Hold a 0.25 kg camera beside a robot's tool flange without taking the tool's place. The datum is the flange face and its axis.

The flange follows ISO 9409-1-50-4-M6: a Ø31.5 recess, and four M6 threads on a 50 mm circle at 45° and every 90°. On the same circle it has a 6 mm pin hole at 0°, a 4 mm pin at 180°, and M4 threads at 90° and 270° that are ours to use. Behind the face its body is Ø93.

The customer's tool, up to 12 kg, must mount on the far side with the same centring, pin and bolts, using bolts only slightly longer.

The camera is 55 mm wide and stands at 0°, reaching from 35.5 mm behind the face to 26.5 mm in front of it. Its back has two M4 threads, 24 mm apart, 16.5 mm in front of the face. It must clear the flange by at least 10 mm. Coolant mist; 1,000 a year.

The tool's load has to pass straight through, so the bracket is a flat plate clamped between flange and tool, with one leg for the camera. Laser cutting and a single bend make it from 4 mm sheet. 5052-H32 bends well, but an inside radius of 4 mm is tight at this thickness and needs a trial bend.

The plate is a Ø74 disc. Four 6.6 mm holes let the tool's M6 bolts reach the flange, so they need only 4 mm more length. A Ø31.5 bore repeats the centring, and a reamed hole lets a longer 6 mm pin stand out for the tool. Bore and pin holes are cut in one set-up after bending, because the tool's position depends on them. Two countersunk M4 screws hold the bracket when no tool is fitted.

The leg is 40 mm wide and its outer face stands 58 mm from the axis. That keeps the camera 11.5 mm off the Ø93 body. The leg points away from the robot, and its camera holes sit 8.5 mm beyond the end of the inside bend, so the screw heads lie flat.

CAD program (build123d, mm):

```python
"""Camera bracket. A disc under the tool flange, on two pins and two sunk screws of its own, with a leg bent down.
Its underside repeats ISO 9409-1-50-4-M6 for the tool: a bored 31.5 H7, the pin standing out, and the four threads left free.
The origin lies on the flange's axis, 103.5 behind its face. z points back to the robot, so that the tool's side is down, and x points to the camera at 0 degrees."""

from typing import NamedTuple
from build123d import *

TOOL_LENGTH = 103.5  # from the origin to the flange face
CLEARANCE = {2: 2.4, 3: 3.4, 4: 4.5, 5: 5.5, 6: 6.6, 8: 9}
SUNK_HEAD = 2.24  # ISO 10642, times the thread
SCREW_SINK = 0.3  # of the bracket screws' heads, below the face that takes the tool
TOOL_RECESS_R = 15.75
TOOL_BOLT, TOOL_BOLT_R, TOOL_BOLT_ANGLES, TOOL_PIN = 6, 25, (45, 135, 225, 315), 6  # ISO 9409-1-50-4-M6
CAMERA_TOP, CAMERA_SCREWS, CAMERA_SCREW_DROP = -68, 24, 52
BRACKET, BRACKET_R, BRACKET_WIDTH, BRACKET_REACH, BRACKET_END = 4, 37, 40, 54, -127
BRACKET_SCREW = 4
BRACKET_SCREW_ANGLES = (90, 270)
BRACKET_DOWEL = 4
TOOL_FACE = -TOOL_LENGTH - BRACKET
UP = (Align.CENTER, Align.CENTER, Align.MIN)
FLIP = Rot(180, 0, 0)


def section(*corners):
    """Half section of a round piece through its corners (r, z); a third number chamfers that corner."""
    points = []
    for before, here, after in zip(corners[-1:] + corners[:-1], corners, corners[1:] + corners[:1]):
        corner = Vector(here[:2])
        points += [corner + (Vector(other[:2]) - corner).normalized() * here[2] for other in (before, after)] if here[2:] else [corner]
    with BuildSketch(Plane.XZ) as half:
        with BuildLine():
            Polyline(points, close=True)
        make_face()
    return half.sketch


def around(r, z, angles):
    return [Rot(0, 0, angle) * Pos(r, 0, z) for angle in angles]


class Holes(NamedTuple):
    """Like holes, each going down the z axis of its place. A tapped hole is drawn at the thread's diameter, with its drilled end below."""

    name: str
    places: list
    d: float
    depth: float
    pitch: float = 0  # tapped
    reamed: bool = False
    through: bool = False
    sink: float = 0  # countersink's diameter
    flat: bool = False  # a counterbore

    @property
    def drill(self):
        return round(self.d - self.pitch - (0.2 if self.d <= 13 else 0.5) * self.reamed + 0.001, 1)

    @property
    def drilled(self):
        return self.depth + (0 if self.through else 3 * self.pitch + self.reamed)


def reamed(name, places, d, depth, through=False):
    return Holes(name, places, d, depth, reamed=True, through=through, sink=d + 0.6)


def cut(*patterns):
    """Takes hole patterns out of the part in hand."""
    for holes in patterns:
        r, core, lead = holes.d / 2, holes.drill / 2, 0.4
        mouth = [(0, lead), (holes.sink / 2 + lead, lead), (r, r - holes.sink / 2)] if holes.sink else [(0, lead), (r, lead)]
        depth = holes.drilled if holes.reamed else holes.depth
        end = [(0, -depth)] if holes.through or holes.flat else [(core, -depth), (core, -holes.drilled), (0, -holes.drilled - 0.6 * core)]
        corners = list(dict.fromkeys(mouth + [(r, -depth)] + end))
        tool = Solid.revolve(section(*corners).face(), 360, Axis.Z)
        add([at * tool for at in holes.places], mode=Mode.SUBTRACT)


def on_bolt_circle(z, angles):
    return [at * FLIP for at in around(TOOL_BOLT_R, z, angles)]


BRACKET_FACE = BRACKET_REACH + BRACKET  # the camera's back
CAMERA_SCREW_PLACES = [Pos(BRACKET_REACH, y * CAMERA_SCREWS / 2, CAMERA_TOP - CAMERA_SCREW_DROP) * Rot(0, -90, 0) for y in (-1, 1)]
BRACKET_HOLES = {
    "leg": [Holes("camera screws", CAMERA_SCREW_PLACES, CLEARANCE[4], BRACKET + 0.5, through=True)],
    "face": [reamed("tool pin", on_bolt_circle(TOOL_FACE, [0]), TOOL_PIN, BRACKET, True), reamed("dowel", on_bolt_circle(TOOL_FACE, [180]), BRACKET_DOWEL, BRACKET, True),
             Holes("bracket screws", on_bolt_circle(TOOL_FACE, BRACKET_SCREW_ANGLES), CLEARANCE[BRACKET_SCREW], BRACKET, through=True, sink=SUNK_HEAD * BRACKET_SCREW + 2 * SCREW_SINK)],
}

under = TOOL_FACE
with BuildPart() as bracket:
    with BuildSketch(Plane.XZ):
        Polygon((0, -TOOL_LENGTH), (0, under), (BRACKET_REACH, under), (BRACKET_REACH, BRACKET_END), (BRACKET_FACE, BRACKET_END), (BRACKET_FACE, -TOOL_LENGTH), align=None)
        fillet(vertices().sort_by_distance((BRACKET_REACH, under))[0], BRACKET)
        fillet(vertices().sort_by_distance((BRACKET_FACE, -TOOL_LENGTH))[0], 2 * BRACKET)
    extrude(amount=BRACKET_WIDTH / 2, both=True)
    with Locations((0, 0, under)):
        Cylinder(BRACKET_R, BRACKET, align=UP)
        Hole(TOOL_RECESS_R, 2 * BRACKET)
        with Locations(around(TOOL_BOLT_R, 0, TOOL_BOLT_ANGLES)):
            Hole(CLEARANCE[TOOL_BOLT] / 2, 2 * BRACKET)
    cut(*sum(BRACKET_HOLES.values(), []))

result = bracket.part
```
